Two uprights close the back of a toy robot's shoulders and hold a cross piece in which the arm drive's shaft turns; that shaft loads the pair with up to 10 N sideways and 4 N upwards and, when the arms are driven open, 45 N backwards, away from the rods in front. On each side two horizontal rods, their axes 20 mm apart in height, end in one vertical plane with holes 7.8 mm across and 8.4 mm deep, and 5 mm behind that plane lie the crosswise pins: one from the inner side, 10 mm above the lower rod's axis and 4.8 mm deep, and on the right-hand post two more from the outer side, at 0 and 20 mm and 9.8 mm deep. All pins are 7.88 mm across with 8.5 mm collars that sink in 0.5 mm, children push everything together by hand, other builds put a pin into the top end, and the yearly need is 40,000.

The difficulty is that at heights 0 and 20 mm the post must join a rod in front and also take a pin from the side. Two pin holes would cross there. So the joints to the rods are pegs moulded onto the front face, and the crosswise holes stay whole behind them.

The pegs are 7.85 mm across and stand out 4.7 mm. They are cored to 5.6 mm, which leaves walls of about 1.1 mm. If one post took the full 10 N, each peg would carry 5 N on 24 mm², or 0.2 MPa. The 45 N backwards pull the pegs out of their holes, where friction alone holds them: shared by four pegs that is 11 N each, against a grip of about 40 N.

The post is 10 mm square and 40 mm long, from 5 mm below the lower axis to 35 mm above it. Three holes run right through at 0, 10 and 20 mm, so the same piece serves left and right. A socket 8.4 mm deep in the top takes the extra pin. It is moulded in ABS and parted through the middle of the crosswise holes.

CAD program (build123d, mm):

```python
"""Rear post. x points up, y forward to the rods, z across; the origin is 15 mm above the lower rod's axis and 5 mm behind the plane where the rods end."""

import math
from functools import cache
from build123d import *

PITCH = 10  # hole pitch, and the section of every rod
HALF = PITCH / 2
DRAFT = 1
HOLE_D = 7.8  # straight land of every hole
HOLE_MOUTH = 7.94  # the hole flares to each face
STEP_D, STEP_DEPTH = 8.7, 0.6  # in each mouth, for the collar of a pin
HOLE_LAND = 5.6
FLARE = HALF - HOLE_LAND / 2  # from the face to the land
SOCKET_DEPTH = 8.4  # blind hole in the end of a rod
RIB = 1.1  # wall left beside holes and pockets
POCKET_DEPTH, POCKET_DRAFT = 2.8, 2
CRADLE_DEPTH = 2.2  # pocket between a hole and a cross hole
PEG_GRIP = 0.05  # a peg is this much larger than its hole
AXLE_GRIP, AXLE_LAND = 0.03, 1.5  # a cross bore pinches the ribs of an axle by so much, over this length
PIN_BORE = 5.6
PIN_ENTRY = 4.8  # a pin goes half way into a hole, so that two can share one
LEAD_IN = 0.4
AXLE_D = 7.6  # across the cross
AXLE_RIB = 2.2
FRAME_PEG = 7
CUT = Mode.SUBTRACT
X = Vector(1, 0, 0)
Y = Vector(0, 1, 0)


def along(point, way):
    """A place for something round whose z points the given way."""
    return Location(Plane(point, z_dir=way))


def polar(radius, angle):
    return radius * math.cos(math.radians(angle)), radius * math.sin(math.radians(angle))


def lean(height):
    """How far a drafted wall leans over that height."""
    return height * math.tan(math.radians(DRAFT))


SECTION = [(side * (HALF - lean(abs(z))), side * z) for side in (1, -1) for z in (-HALF, 0, HALF)]  # of a rod, drafted from its middle


def turned(*points):
    """A solid turned about z from its (radius, z) corners."""
    with BuildPart() as solid:
        with BuildSketch(Plane.XZ):
            with BuildLine():
                Polyline(*points, close=True)
            make_face()
        revolve(axis=Axis.Z)
    return solid.part


def cone(d, root, tip):
    """A boss or core pin of diameter d at z = root, drafted toward z = tip."""
    return turned((0, root), (d / 2, root), (d / 2 - lean(abs(tip - root)), tip), (0, tip))


def block(width, depth, root, tip, radius=0, draft=DRAFT):
    """A pad or pocket of that size at z = root, drafted toward z = tip."""
    with BuildPart() as solid:
        for z, less in ((root, 0), (tip, abs(tip - root) * math.tan(math.radians(draft)))):
            with BuildSketch(Plane.XY.offset(z)):
                if radius:
                    RectangleRounded(width - 2 * less, depth - 2 * less, radius - less)
                else:
                    Rectangle(width - 2 * less, depth - 2 * less)
        loft(ruled=True)
    return solid.part


MOUTH = [(STEP_D / 2, 0), (STEP_D / 2 - 2 * lean(STEP_DEPTH), STEP_DEPTH), (HOLE_MOUTH / 2, STEP_DEPTH), (HOLE_D / 2, FLARE)]  # radius, depth


@cache
def hole():
    """The system's hole through one cell, along z."""
    half = [(0, HALF), *[(r, HALF - depth) for r, depth in MOUTH]]
    return turned(*half, *[(r, -z) for r, z in half[::-1]])


@cache
def socket(depth=SOCKET_DEPTH):
    """The same hole, blind: its mouth at z = 0, its floor below."""
    land = HOLE_D / 2
    return turned((0, 0), *[(r, -below) for r, below in MOUTH], (land, -HALF), (land - 2 * lean(depth - HALF), 0.3 - depth), (0, -depth))


@cache
def peg(length=PIN_ENTRY):
    """A peg that stands on z = 0, before it is cored. It grips in the first half of a hole; a longer one falls away beyond."""
    r = (HOLE_D + PEG_GRIP) / 2
    tip = r - lean(length - PIN_ENTRY)
    beyond = [(tip, length - LEAD_IN)] if length > PIN_ENTRY else []
    return turned((0, 0), (r + lean(FLARE), 0), (r, FLARE), (r, PIN_ENTRY - LEAD_IN), *beyond, (tip - LEAD_IN / 2, length), (0, length))


@cache
def peg_core(length=PIN_ENTRY, floor=0):
    return cone(PIN_BORE, length, floor)


@cache
def cross_bore(length, grip=AXLE_GRIP):
    """Pinches the ribs of an axle on a short land in its middle, and widens to a lead-in at both mouths."""
    across, rib, taper = AXLE_D + 0.1, AXLE_RIB - grip, max(0.13, lean(length / 2))
    half = [(AXLE_LAND / 2, 0, 0), (length / 2 - LEAD_IN, taper, taper), (length / 2, taper + 0.3, taper + 0.6)]  # z, and how much longer and wider the slots are there
    with BuildPart() as bore:
        for z, longer, wider in [(-z, *more) for z, *more in half[::-1]] + half:
            with BuildSketch(Plane.XY.offset(z)):
                Rectangle(across + longer, rib + wider)
                Rectangle(rib + wider, across + longer)
        loft(ruled=True)
    return bore.part


@cache
def pockets(neighbour):
    """What lightens both faces of a rod between a through hole at the origin and the next cell along x."""
    edge, far = HALF - RIB, 6.7 if neighbour == "Z" else 5.4
    cradle, tube = Pos(5.7, 0) * block(5.4, 2 * edge, HALF, HALF - CRADLE_DEPTH, draft=POCKET_DRAFT), turned((0, HALF), (HALF - 0.05, HALF), (HALF + 0.3, 0), (0, 0))
    with BuildPart() as pocket:
        if neighbour == "Y":
            add(cradle)
            add(tube, mode=CUT)
            with Locations((PITCH, 0, 0)):
                Cylinder(HALF - 0.1, PITCH, rotation=(90, 0, 0), mode=CUT)
        else:
            with BuildSketch(Plane.XY.offset(HALF)):
                Polygon((3.3, edge), (HALF, 1.6), (far, edge), align=None)
            extrude(amount=-POCKET_DEPTH, taper=POCKET_DRAFT)
            mirror(about=Plane.XZ)
        mirror(about=Plane.XY)
    return pocket.part


def row(kinds, y=0):
    """Cells along x, centred. Z: a through hole; Y: a cross hole; E: a socket in the end; K: a cross bore."""
    return {(PITCH * (i - (len(kinds) - 1) / 2), y): kind for i, kind in enumerate(kinds)}


def ring(rail, column):
    """The cells of a frame: two rails along x, and between them a column at each end."""
    span, end = PITCH * (len(column) + 1) / 2, PITCH * (len(rail) - 1) / 2
    return row(rail, span) | row(rail, -span) | {(x, y): kind for (y, _), kind in row(column).items() for x in (-end, end)}


def cell_places(cells, kind):
    return [place for place, other in cells.items() if other == kind]


def rod_nose():
    return turned((0, -HALF), *SECTION[:3], (0, HALF))


def lattice(cells, rounded=False, pegs=()):
    """A rod or frame, parted at z = 0. pegs: (point, way, length, floor of its core)."""
    length, width = (2 * max(place[k] for place in cells) + PITCH for k in (0, 1))
    through, keyed, blind, one_way = hole(), cross_bore(PITCH), socket(), socket(PITCH + 0.5)
    nose = rod_nose()
    reliefs = [(Location((x, y, 0), (0, 0, angle)), pockets(cells[beside] if cells[beside] in "ZY" else "-"))
               for x, y in cell_places(cells, "Z") for angle in (0, 90, 180, 270)
               if (beside := (round(x + polar(PITCH, angle)[0]), round(y + polar(PITCH, angle)[1]))) in cells and (cells[beside] != "Z" or angle < 180)]
    studs = [(along(point, way), peg(size), peg_core(size, floor)) for point, way, size, floor in pegs]
    with BuildPart() as rod:
        if rounded:
            with BuildSketch(Plane.YZ):
                Polygon(*SECTION, align=None)
            extrude(amount=length / 2 - HALF, both=True)
            with Locations((length / 2 - HALF, 0), (HALF - length / 2, 0)):
                add(nose)
        else:
            with BuildSketch():
                Rectangle(length, width)
            extrude(amount=HALF, both=True, taper=DRAFT)
        if width > PITCH:
            with BuildSketch():
                Rectangle(length - 2 * PITCH, width - 2 * PITCH)
            extrude(amount=HALF, both=True, taper=-DRAFT, mode=CUT)
        for place, stud, core in studs:
            add(place * Pos(0, 0, -0.1) * stud)
            add(place * core, mode=CUT)
        add([Pos(x, y) * through for x, y in cell_places(cells, "Z")]
            + [along((x, math.copysign(width / 2, y), 0), (0, y, 0)) * one_way if y else Pos(x, y) * Rot(90, 0, 0) * through for x, y in cell_places(cells, "Y")]
            + [Pos(x, y) * keyed for x, y in cell_places(cells, "K")]
            + [along((math.copysign(length / 2, x), y, 0), (x, 0, 0)) * blind for x, y in cell_places(cells, "E")], mode=CUT)
        add([place * relief for place, relief in reliefs], mode=CUT)
    return rod.part


def dual(count, first):
    """Holes and cross holes in turn, and a socket in each end."""
    return "E" + (first * count)[:count - 2] + "E"


CELLS = {
    "rod_3": row("Z" * 3), "rod_5": row("Z" * 5), "rod_9": row("Z" * 9), "rod_11": row("Z" * 11),
    "round_rod_3": row("Z" * 3), "round_rod_7": row("Z" * 7),
    "dual_rod_3": row(dual(3, "ZY")), "dual_rod_7": row(dual(7, "ZY")), "dual_rod_9": row(dual(9, "ZY")),
    "dual_rod_11": row(dual(11, "ZY")), "dual_rod_15": row(dual(15, "YZ")),
    "cross_rod": row("YZZZY"), "rear_post": row("ZZZE"), "crest_post": row("EZ"),
    "crank": row("ZKZZZZZZZ"), "forearm_rod": row("YZZYZ"),
    "square_frame": ring("EZZZZ", "ZZZ"), "long_frame": ring("E" + "Z" * 13 + "E", "ZZZ"), "dual_frame": ring("EYZYZYZYZYZYZ", "ZZZ"),
}
PEGS = {
    "square_frame": [((25, y, 0), X, FRAME_PEG, 0.4) for y in (-20, 20)],
    "dual_frame": [((65, y, 0), X, FRAME_PEG, 0.4) for y in (-20, 20)],
    "rear_post": [((x, HALF, 0), Y, PIN_ENTRY, 0.4) for x in (-15, 5)],
    "forearm_rod": [((25, 0, 0), X, 2 * PIN_ENTRY, 0.4)],
}


@cache
def kit_rod(name):
    return lattice(CELLS[name], name.startswith("round"), PEGS.get(name, ()))


result = kit_rod('rear_post')
```
